This part closes the pressure end of a screw compressor's rotor casing and holds the rotors' bearings there.

Datum: male rotor's axis on the casing's joint face; x away from the rotors, y toward the female axis at 63, z up. Rotors: 89 and 72 mm in diameter, running 0.05 mm off this face. End cover joint: x 43.

Bearings from x 43 inward, male and female: thrust 62 × 17 and 47 × 14, outer rings radially free; 0.5 mm shims; rollers 52 × 15 and 47 × 14. Shaft necks: 30.85 and 25.85.

Through the part (y, z): eight M8 screws at −56, 0; −29, 45; 27, 50; 83, 45; 110, 0; 75, −48.5; 27, −50; −21, −48.5. 6 mm dowels at −47, 25 and 101, 25. Oil 82, −39; drain 37, 19.

Compressed air leaves into the casing's passage, y 37–65, z −42 to −54. Up to 12.5 bar, 110 °C; male thrust 2.2 kN. 1,500 yearly.

The 0.05 mm running gap decides most of this part. It is grey iron, sand cast: stiff, and it grows with heat like an iron casing. The face toward the rotors is ground and goes on the casing with sealant only.

Each rotor has one stepped bore, cut from the cover side in one set-up so that seats and necks share an axis. The thrust bearings get 64 and 49 mm, 1 mm free all round, so they carry no radial load. The rollers sit in H7 seats. Behind them, necks of 31 and 26 mm leave 0.15 mm on the diameter and throttle the gas.

A 7 mm deep port in the face leads the air to the casing's passage.

The outside follows the two bores, with a rib round each screw. If 12.5 bar acted on both rotors' full circles, the screws would hold 1.25 × 10,290 = 12.9 kN, or 1.6 kN each.

The part in CadQuery (millimetres):

```python
"""Discharge housing."""

import math
import cadquery as cq

LEAD_IN = 0.7  # chamfer of a seat
DRAFT = 1.5
CLEARANCE = {4: 4.5, 5: 5.5, 6: 6.6, 8: 9, 10: 11}
CENTRES = 63
MALE_BEARING, FEMALE_BEARING = (25, 52, 15), (20, 47, 14)  # NU205, NU204
MALE_THRUST, FEMALE_THRUST = (25, 62, 17), (20, 47, 14)  # QJ305, QJ204; under 2.2 kN at top speed the male one lasts 21,000 hours
THRUST_ROOM = 1
MALE_NECK = 31
FEMALE_NECK = 26
HOUSING_LENGTH, SHIM = 43, 0.5  # the shims between the inner rings are chosen to set the rotors' running gap of 0.05
WAIST = (50, 44)
SCREW_RIB = 8.5
BLEND = 4
COLLAR = [(66.5, -5), (63, 12), (40, 20)]  # carries the casing's wall on into the discharge housing: radius and x
PASSAGE = [(65, -42), (65, -54), (37, -54), (37, -42)]
AXIAL_PORT = [(28, -33.5), (18, -33), (9, -27), (27.5, -7), (32, -21), (40, -21), (44.5, -5), (50, -14), (60, -20), (50, -33), *PASSAGE]  # volume ratio 4.2
PORT_DEEP = (7, 5)
COVER_Y = 27  # middle of the end cover
COVER_SCREWS = [(COVER_Y + y, z) for y, z in ((-56, 45), (0, 50), (56, 45), (83, 0), (48, -48.5), (0, -50), (-48, -48.5), (-83, 0))]
DOWELS = [(-47, 25), (101, 25)]
OIL_GALLERY = (82, -39)
OIL_DRAIN = (37, 19)


def polar(r, angle):
    return r * math.cos(math.radians(angle)), r * math.sin(math.radians(angle))


def slope(height, draft=DRAFT):
    return height * math.tan(math.radians(draft))


def turned(profile, y=0, z=0):
    """Revolves a closed profile of (x, radius) points about an axis along x."""
    return cq.Workplane("XY", origin=(0, y, z)).polyline(profile).close().revolve(360, (0, 0, 0), (1, 0, 0))


def twin_outline(male_r, female_r):
    """Two circles on the rotors' axes and their tangents."""
    lean = math.degrees(math.acos((male_r - female_r) / CENTRES))
    (a, b), (c, d) = polar(male_r, lean), polar(female_r, lean)
    return (
        cq.Sketch()
        .arc((a, b), (-male_r, 0), (a, -b))
        .segment((a, -b), (CENTRES + c, -d))
        .arc((CENTRES + c, -d), (CENTRES + female_r, 0), (CENTRES + c, d))
        .segment((CENTRES + c, d), (a, b))
        .assemble()
    )


def joint_outline():
    """The section of the discharge housing, parted on z = 0: a rib round each screw and dowel, and a lip over the discharge passage."""
    (right, _), (_, low), (left, _), _ = PASSAGE
    shape = twin_outline(*WAIST)
    for y, z in [*COVER_SCREWS, *DOWELS, OIL_GALLERY]:
        r, up = SCREW_RIB if (y, z) in COVER_SCREWS else SCREW_RIB - 1, math.copysign(1, z)
        shape.push([(y, z)]).circle(r).reset()
        u, v = polar(r, DRAFT)
        root = u + slope(abs(z) + v)
        if z:
            start = (y - up * root, 0)
            shape.polygon([start, (y + up * root, 0), (y + up * u, z + up * v), (y - up * u, z + up * v), start])
    lip = cq.Workplane("XY").center((left + right) / 2, low + 6).rect(right - left - 4, 4).offset2D(10).val()
    shape.face(lip).clean()
    edge = shape.reset().faces().val().outerWire()
    return cq.Sketch().face(edge.offset2D(BLEND)[0].offset2D(-BLEND)[0])


def is_seam(edge):
    """Whether an edge is where the collar meets the walls of the housing; round the male waist it is an arc at one x."""
    box = edge.BoundingBox()
    return edge.geomType() != "LINE" and (box.xlen > 0.01 or 16 < box.center.x < 17)


def housing_body():
    """The discharge housing as cast."""
    start, end = COLLAR[0][1], COLLAR[-1][1]
    profile = (
        cq.Sketch()
        .polygon([(start, 0), *[(x, r) for r, x in COLLAR], (end, 0), (start, 0)])
        .vertices(cq.selectors.NearestToPointSelector((COLLAR[1][1], COLLAR[1][0], 0)))
        .fillet(BLEND)
    )
    collar = cq.Workplane("XY").placeSketch(profile).revolve(360, (0, 0, 0), (1, 0, 0))
    return (
        cq.Workplane("YZ", origin=(start, 0, 0))
        .placeSketch(joint_outline())
        .extrude(HOUSING_LENGTH - start)
        .union(collar)
        .edges()
        .filter(is_seam)
        .fillet(BLEND - 1)
        .cut(cq.Workplane("YZ").rect(400, 400).extrude(2 * start))
    )


PORT_R = 2.2
ROTOR_AXES = ((0, MALE_NECK, MALE_BEARING), (CENTRES, FEMALE_NECK, FEMALE_BEARING))
THRUST_AXES = (MALE_THRUST, FEMALE_THRUST)

housing = housing_body()

# bearing bores
for (y, neck, (_, d, width)), (_, ring, deep) in zip(ROTOR_AXES, THRUST_AXES):
    seat = HOUSING_LENGTH - deep - SHIM
    floor = seat - width
    housing = housing.cut(turned([
        (HOUSING_LENGTH, 0),
        (HOUSING_LENGTH, ring / 2 + THRUST_ROOM),
        (seat, ring / 2 + THRUST_ROOM),
        (seat, d / 2 + LEAD_IN),
        (seat - LEAD_IN, d / 2),
        (floor, d / 2),
        (floor, d / 2 - 3),
        (floor - 1.5, d / 2 - 3),
        (floor - 1.5, neck / 2),
        (0, neck / 2),
        (0, 0),
    ], y))

# screws and oil ways
housing = housing.cut(cq.Workplane("YZ").pushPoints(COVER_SCREWS).circle(CLEARANCE[8] / 2).extrude(HOUSING_LENGTH))
housing = housing.cut(cq.Workplane("YZ").pushPoints([OIL_GALLERY, OIL_DRAIN]).circle(2.5).extrude(HOUSING_LENGTH))

# dowels: drilled 6.5, then bored 6 for the last 12 mm
for y, z in DOWELS:
    housing = housing.cut(turned([
        (HOUSING_LENGTH, 0),
        (HOUSING_LENGTH, 3.25),
        (12, 3.25),
        (12 - 0.15, 3),
        (0, 3),
        (0, 0),
    ], y, z))

# axial port
port = cq.Sketch().polygon([*AXIAL_PORT, AXIAL_PORT[0]]).vertices().fillet(PORT_R)
housing = housing.cut(cq.Workplane("YZ").placeSketch(port).extrude(PORT_DEEP[0]))

result = housing
```
